A belt idler tensions the fan drive on our V16 engine. It needs a movable carrier on a flat pad of the engine's front; 60 a year.

From the crankshaft's axis, seen along it:

- The pad's two M16 threads are 150 and 280 mm aside, both 300 mm up. Their washers are 39 mm across.
- The idler's axis is 403 mm aside at the same height. It must go 55 mm in and 30 mm out.
- Its stud has an M30 x 2 thread 24 mm long, under a hexagon 80 mm over corners.
- An M16 jack screw pushes the carrier outward from a lug that ends 25 mm aside. The screw's line is 12.5 mm off the pad.
- A damper of 230 mm radius turns just in front of the pad's plane, and the fan's bracket begins 375 mm up.

The belt pulls the idler inward with about 3 kN, by estimate, 155 mm beyond the carrier's front face. Expect heat, dust and vibration.

The movement is straight and the pad flat, so a piece of flat bar does the job: S355, 120 x 25 mm, sawn to 365 mm, with milled slots and one tapped hole.

- **Slots:** two, 17.5 mm wide, with 85 mm between end centres for the 55 + 30 mm of travel. The first end centre lies 68 mm from the stud, so a washer clears the stud's hexagon by 8.5 mm with the idler fully in.
- **Thickness:** 25 mm takes the whole M30 thread and puts the jack screw in the middle of the end face. The overhung belt pull bends the bar, most across the stud's hole: 3,000 x 167.5 / (90 x 25² / 6) = 54 MPa.
- **Height:** 120 mm leaves 15 mm under the fan's bracket, and 12 mm to the damper at the inner corner when fully in.
- **Length:** the inner end then stops 8 mm short of the jack's lug.

The belt pulls almost along the slots, so the jack screw takes it directly and the clamp bolts need not hold by friction alone.

CAD program (FreeCAD, mm):

```python
"""Idler slide. The idler's axis is x. Two bolts clamp it to the engine's pad, once the jack screw has pushed it out."""

import FreeCAD as App
import Part
from FreeCAD import Vector


def span(limits):
    return limits[1] - limits[0]


def middle(limits):
    return (limits[0] + limits[1]) / 2


def grid(us, vs):
    return [(u, v) for u in us for v in vs]


CLEAR = {5: 5.5, 6: 6.6, 8: 9, 10: 11, 12: 13.5, 16: 17.5, 20: 22, 24: 26}
IDLER_AT = (-403, 300)
IDLER_TRAVEL = (-55, 30)
IDLER_THREAD = (30, 24, 2)
IDLER_SLIDE_Y = (-50, 315)
IDLER_SLIDE_HIGH = 120
IDLER_SLIDE_THICK = 25
IDLER_BOLTS = grid((-280, -150), IDLER_AT[1:])
IDLER_BOLT = (16, 60)


def slot(y, length, diameter, depth):
    """A slot along y, centred on y, with length between its end centres; it runs from x = 0 toward +x."""
    r = diameter / 2
    low, high = y - length / 2, y + length / 2
    edges = [
        Part.LineSegment(Vector(0, low, -r), Vector(0, high, -r)).toShape(),
        Part.Arc(Vector(0, high, -r), Vector(0, high + r, 0), Vector(0, high, r)).toShape(),
        Part.LineSegment(Vector(0, high, r), Vector(0, low, r)).toShape(),
        Part.Arc(Vector(0, low, r), Vector(0, low - r, 0), Vector(0, low, -r)).toShape(),
    ]
    return Part.Face(Part.Wire(edges)).extrude(Vector(depth, 0, 0))


def idler_slots():
    return [y - IDLER_AT[0] + middle(IDLER_TRAVEL) for y, _ in IDLER_BOLTS]


part = Part.makeBox(IDLER_SLIDE_THICK, span(IDLER_SLIDE_Y), IDLER_SLIDE_HIGH,
                    Vector(0, IDLER_SLIDE_Y[0], -IDLER_SLIDE_HIGH / 2))
for y in idler_slots():
    part = part.cut(slot(y, span(IDLER_TRAVEL), CLEAR[IDLER_BOLT[0]], IDLER_SLIDE_THICK))
part = part.cut(Part.makeCylinder(IDLER_THREAD[0] / 2, IDLER_SLIDE_THICK, Vector(0, 0, 0), Vector(1, 0, 0)))

result = part
Part.show(result)
```
